A shuttle table for a laser needs a lower long member on each side, to tie its four posts together and close the frame under the side panels. Measured from one end, the posts stand on it with their middles at 50, 1682, 3364 and 4996 mm; each is 100 mm long and 120 mm across. At the same places, cross tubes 100 mm wide and 200 mm high butt against its inner face, their undersides level with its own. They take the posts' load, up to 40 kN, to the feet. The panels start 302 mm above the floor, and cables pass below 220 mm. Someone may step on it between two posts with 1.5 kN. It stands in a workshop with slag and dust. 120 are needed a year.

The cross tubes carry the posts' load away, so this member mainly ties and spaces them. A box tube does that and also resists twisting. I take 120 x 80 x 4 mm in S355. The 120 mm width puts its faces flush with the posts, so their side walls stand over its own. The 80 mm height fills the room from 220 to 300 mm and leaves 2 mm under the panels.

A 1.5 kN step in the middle of the 1.68 m bay gives 0.63 kN m, about 16 MPa. The length is 5046 mm, so both ends are level with the outer faces of the end posts. It is sawn square with no holes, because everything that meets it is welded. Paint follows after welding.

CAD program (CadQuery, mm):

```python
"""Sill."""

"""A sawn length along x."""

import cadquery as cq

THICK = 19.05
TRAVEL = 4900
PAD_H = 15
SILL = (120, 80, 4)  # w across, h high, wall
TABLE_ENDS = (-150, TRAVEL + PAD_H - THICK)

TABLE_L = TABLE_ENDS[1] - TABLE_ENDS[0]
length = TABLE_L

w, h, wall = SILL
bore = (
    cq.Workplane("YZ")
    .rect(w - 2 * wall, h - 2 * wall)
    .extrude(length)
    .edges("|X")
    .fillet(wall)
)
piece = (
    cq.Workplane("YZ")
    .rect(w, h)
    .extrude(length)
    .edges("|X")
    .fillet(2 * wall)
    .cut(bore)
)

result = piece
```
